Design the panel that holds the sockets and the circuit board of a small generator rig. One is needed a year.

Datum: centre of the board, underside of the panel; the panel lies level.

1. It rests on a frame rail at y 29 to 49, whose slot at y 39 takes M5 screws.
2. Another rail's face stands at y -31. On the left a bracket ends at x -126.
3. The board, 106 x 48, hangs below on four standoffs with 4.2 shanks at (±48, ±19).
4. A cover 244 x 56 closes the underside, with screws of 2.9 at (±118, ±24).
5. It carries a USB socket (M16 thread), a cable gland (M12) and two 4 mm output sockets (M8) that accept a standard double plug. Their nuts must clear the board.
6. A 30 x 30 pad at (8, -8) brings up to 15 W from the board.
7. Plugs are pushed in by hand with about 50 N. Splashes occur.

Fifteen watts arrive on a small pad, so the panel has to spread heat as well as hold sockets. Aluminium does both; 5052-H32 sheet, 3 mm thick, is laser-cut with every hole in one pass.

The outline is 248 x 78. It overhangs the cover by 2 at each end and 1 at the front, and runs back to the rail's far face. It clears the front rail and the left bracket by 2 each. Two 5.5 holes at x ±95 hold it to the slot.

The sockets stand beyond the board's ends: USB at x -100, gland at 70, outputs at 100. The outputs are 19 apart, the pitch of a double plug. Round holes are 0.2 over the thread.

A 50 N push at the front output acts 38.5 from the rail: 1.9 N m. The socket stands only 24 from the panel's end, so a strip 48 wide is counted, not the full width: about 27 MPa, against a yield of about 190.

CAD program (FreeCAD, mm):

```python
"""Socket panel."""

import FreeCAD as App
import Part
from FreeCAD import Vector

clearance = {3: 3.4, 4: 4.5, 5: 5.5}
profile = 20
depth = 400
half = profile / 2
post_y = depth / 2 - half
sheet_t = 3
corner_r = 4
box_y = 151
box_w = 244
box_d = 56
box_boss_d = 8
box_screws = [(u * (box_w - box_boss_d) / 2, v * (box_d - box_boss_d) / 2) for u in (-1, 1) for v in (-1, 1)]
panel_lip = 1
panel_play = 0.2
panel_screws = [(s * 95, post_y - box_y) for s in (-1, 1)]
panel_holes = {"USB socket": (-100, 0, 16), "Cable gland": (70, 0, 12), "Red socket": (100, -9.5, 8), "Black socket": (100, 9.5, 8)}  # x, y, thread
board_w = 106
board_d = 48
board_edge = 5
standoff_d = 4.2
board_holes = [(u * (board_w / 2 - board_edge), v * (board_d / 2 - board_edge)) for u in (-1, 1) for v in (-1, 1)]

y0, y1 = -box_d / 2 - panel_lip, depth / 2 - box_y
panel_w = box_w + 4 * panel_lip
panel = Part.makeBox(panel_w, y1 - y0, sheet_t, Vector(-panel_w / 2, y0, 0))
panel = panel.makeFillet(corner_r, [e for e in panel.Edges if abs(e.BoundBox.ZLength - sheet_t) < 0.01])

holes = []
for points, d in ((panel_screws, clearance[5]), (box_screws, clearance[3]), (board_holes, standoff_d)):
    for x, y in points:
        holes.append(Part.makeCylinder(d / 2, sheet_t + 2, Vector(x, y, -1)))
for x, y, d in panel_holes.values():
    holes.append(Part.makeCylinder((d + panel_play) / 2, sheet_t + 2, Vector(x, y, -1)))

result = panel.cut(holes)
Part.show(result)
```
